The backpack of an exoskeleton hangs on a harness. Its chest belt pulls on the lower edge of a padded back panel, and must do so without creasing the panel or digging in beside it. One part is to spread that pull.

Heights are from the lower edge of the pack's electronics cage, widths from its middle. The back panel hangs below that edge.

- Back panel: flat, 156 wide, lower edge at -124. The part is sewn to its wearer side.
- Chest belt: 50 wide, centred at height -99, sewn on the wearer side of this part. It runs flat to ±70, then curves forward round the ribs at about 88 mm radius.
- Belt pull: about 50 N each side.
- It lies near the back, so it must breathe and have no hard edges.

Ten a year, worn indoors.

Spacer fabric suits the back: it breathes, and at 2 mm it is soft at the edge. It is cut in one piece, so the belt's pull passes straight from side to side and not through the panel's edge.

The middle reaches from -125 up to -50 over a width of 152 mm. That laps the panel by 74 mm of height for sewing. Outside it the top edge slopes down to -72, and the ends are 53 mm high, just enough to back the 50 mm belt.

The ends lie at ±114 mm. Each wing thus follows the belt for 44 mm round the ribs, about 28° of turn. Two seams cross each wing, at 82 and 108 mm from the middle. A 50 N pull on 53 x 2 mm is about 0.5 MPa.

It is cut cold with shears round a template, and the edges are overlocked with soft thread. A heated die would seal them as it cuts, but it leaves a hard melted rim against the back, and does not pay at ten a year.

CAD program (build123d, mm):

```python
"""Harness wings."""

import math
from build123d import *

WEB_T = 1.5
SEAM = (1, 0.3)  # width and depth of a seam in cloth
BACK_PLATE = (5, 148, 186)
BACK_PAD = (8, 156, 256)
PANEL_T = 2
CHEST_W = 316
CHEST_DEPTH = 260
CHEST_ROLLS = (88, 80)
WING_TURN = 30
WING_SEAMS = (82, 108)
WINGS_OUTLINE = [(-114, -125, 2), (114, -125, 2), (114, -72, 2), (76, -50, 10), (-76, -50, 10), (-114, -72, 2)]


def polar(radius, angle):
    return radius * math.cos(math.radians(angle)), radius * math.sin(math.radians(angle))


def rounded(corners):
    """A closed outline through corners (x, y, radius)."""
    with BuildSketch() as outline:
        with BuildLine():
            Polyline([c[:2] for c in corners], close=True)
        make_face()
        for x, y, radius in corners:
            if radius:
                fillet(outline.vertices().sort_by_distance((x, y, 0))[0], radius)
    face = outline.face()
    return face if face.normal_at().Z > 0 else -face


def facet(azimuth, lean, distance):
    """A plane that faces outward at an azimuth about z, and leans in at the top."""
    level, rise = polar(1, lean)
    out = Vector(*polar(level, azimuth), rise)
    return Plane(out * distance, x_dir=(*polar(1, azimuth + 90), 0), z_dir=out)


class Wall:
    """A wall of one thickness that runs over facets, rolled from each into the next.

    The facets are its outer face, or lie proud beneath it. Each wing lists (facet, radius) going away from the base facet; a
    negative radius is hollow. Outlines and places on it are given in the flat: u along it and v up, as on the base facet.
    """

    def __init__(self, base, thickness, *wings, proud=0.0):
        self.thickness, rise = thickness, proud - thickness / 2
        self.base, self.wings = base.offset(rise), []
        for wing in wings:
            on, rolls = self.base, []
            for plane, radius in wing:
                normal, way = on.to_local_coords(on.origin + plane.z_dir), -1 if radius > 0 else 1
                angle, toward = math.acos(normal.Z), Vector(normal.X, normal.Y).normalized()
                corner = toward * ((plane.offset(rise).origin - on.origin).dot(plane.z_dir) / math.sin(angle))
                across, radius = toward * -way, abs(radius + rise)
                start = corner - across * radius * math.tan(angle / 2)
                axis = Axis(on.from_local_coords(start + Vector(0, 0, way * radius)), on.from_local_coords(across.cross(Vector(0, 0, way))) - on.origin)
                rolls.append(dict(on=on, start=start, across=across, radius=radius, way=way, axis=axis, length=radius * angle))
                on = rolls[-1]["next"] = self.tangent(rolls[-1], radius * angle)
            self.wings.append(rolls)

    @staticmethod
    def tangent(roll, run):
        axis = roll["axis"]
        turn = Pos(axis.position) * Location((0, 0, 0), axis.direction, math.degrees(run / roll["radius"])) * Pos(-axis.position)
        return Plane(turn * roll["on"].location * Pos(roll["across"] * -run))

    def at(self, u, v, out=0.0):
        """The place (u, v) on the outer face, with z outward."""
        plane = self.base
        for rolls in self.wings:
            for roll in rolls:
                run = (Vector(u, v) - roll["start"]).dot(roll["across"])
                if run <= 0:
                    break
                plane = self.tangent(roll, min(run, roll["length"]))
        return plane.location * Pos(u, v, self.thickness / 2 + out)

    def flat(self, point, u=0.0, v=0.0):
        """Where a point on or near the wall lies in the flat."""
        for _ in range(30):
            off = Plane(self.at(u, v)).to_local_coords(Vector(point))
            u, v = u + 0.7 * off.X, v + 0.7 * off.Y
        return u, v

    def seam(self, start, end, size=SEAM, inside=False):
        """The groove of a seam that runs straight in the flat, on the outer face or the inner."""
        (ua, va), (ub, vb) = start[:2], end[:2]
        heading = Rot(0, 0, math.degrees(math.atan2(vb - va, ub - ua)))
        places = [self.at(ua + (ub - ua) * k / 4, va + (vb - va) * k / 4, -self.thickness * inside) * heading * Plane.YZ.location for k in range(5)]
        section, run = Face.make_rect(size[0], 2 * size[1]), places[-1].position - places[0].position
        if abs(run.length - math.hypot(ub - ua, vb - va)) < 1e-6:
            return Solid.extrude(places[0] * section, run)
        return Solid.make_loft([place * section.outer_wire() for place in places])

    def rolled(self, patch, roll):
        def curve(edge, out):
            points = [edge @ (k / 10) for k in range(11)]
            return Edge.make_spline([self.tangent(roll, (p - roll["start"]).dot(roll["across"])).from_local_coords((p.X, p.Y, out)) for p in points])

        axis, before = roll["axis"], self.tangent(roll, -1)
        fence = Shell([Face.make_surface_from_curves(curve(e, -self.thickness), curve(e, self.thickness)) for e in patch.edges()])
        section = Plane(before.from_local_coords(roll["start"] - roll["across"]), x_dir=axis.direction, z_dir=axis.direction.cross(before.z_dir))
        sector = Solid.revolve(Face.make_rect(2000, self.thickness, section), math.degrees((roll["length"] + 2) / roll["radius"]), axis)
        return min(sector.split(fence, keep=Keep.ALL), key=lambda s: s.bounding_box().diagonal)

    def solid(self, outline):
        def parted(faces, roll, run):
            line = Plane(roll["start"] + roll["across"] * run, z_dir=roll["across"])
            pieces = [f for face in faces for f in face.split(line, keep=Keep.ALL)]
            return [[f for f in pieces if side * line.to_local_coords(f.center()).Z > 0] for side in (-1, 1)]

        def level(faces, plane):
            return [Solid.extrude(plane.offset(-self.thickness / 2) * face, plane.z_dir * self.thickness) for face in faces]

        parts, middle = [], [outline]
        for rolls in self.wings:
            middle, wing = parted(middle, rolls[0], 0)
            for roll, after in zip(rolls, rolls[1:] + [None]):
                patches, wing = parted(wing, roll, roll["length"])
                parts += [self.rolled(patch, roll) for patch in patches]
                patches, wing = parted(wing, after, 0) if after else (wing, [])
                parts += level(patches, roll["next"])
        faces = [f for part in level(middle, self.base) + parts for f in part.faces()]
        corners = [sorted(tuple(round(c, 2) + 0 for c in v) for v in f.vertices()) for f in faces]
        return Solid(Shell([f for f, c in zip(faces, corners) if corners.count(c) == 1]))


def sector(radii, start, end, corner):
    """A piece of a ring between two angles."""
    with BuildSketch() as piece:
        with BuildLine():
            for radius in radii:
                CenterArc((0, 0), radius, start, end - start)
            for angle in (start, end):
                Line(*(polar(radius, angle) for radius in radii))
        make_face()
        fillet(piece.vertices(), corner)
    face = piece.face()
    return face if face.normal_at().Z > 0 else -face


PAD_FRONT = -BACK_PLATE[0] - BACK_PAD[0] - PANEL_T
CHEST_BACK = PAD_FRONT - PANEL_T - WEB_T / 2
CHEST_FRONT = CHEST_BACK - CHEST_DEPTH
CHEST_ROUND = [(CHEST_FRONT + CHEST_ROLLS[1], CHEST_ROLLS[1] - CHEST_W / 2, CHEST_ROLLS[1]), (CHEST_BACK - CHEST_ROLLS[0], CHEST_ROLLS[0] - CHEST_W / 2, CHEST_ROLLS[0])]
WING_R = CHEST_ROLLS[0] + WEB_T / 2 + PANEL_T
WING_REACH = Vector(CHEST_ROUND[1][:2]).dot(Vector(polar(1, -WING_TURN))) + WING_R
WINGS = Wall(facet(0, 0, PAD_FRONT), PANEL_T, *[[(facet(side * WING_TURN, 0, WING_REACH), WING_R)] for side in (-1, 1)])


def wing_seams():
    return [[(side * u, v, 0) for v in (WINGS_OUTLINE[0][1] - 1, WINGS_OUTLINE[3][1])] for side in (-1, 1) for u in WING_SEAMS]


with BuildPart() as wings:
    add(WINGS.solid(rounded(WINGS_OUTLINE)))
    add([WINGS.seam(*seam) for seam in wing_seams()], mode=Mode.SUBTRACT)

result = wings.part
```
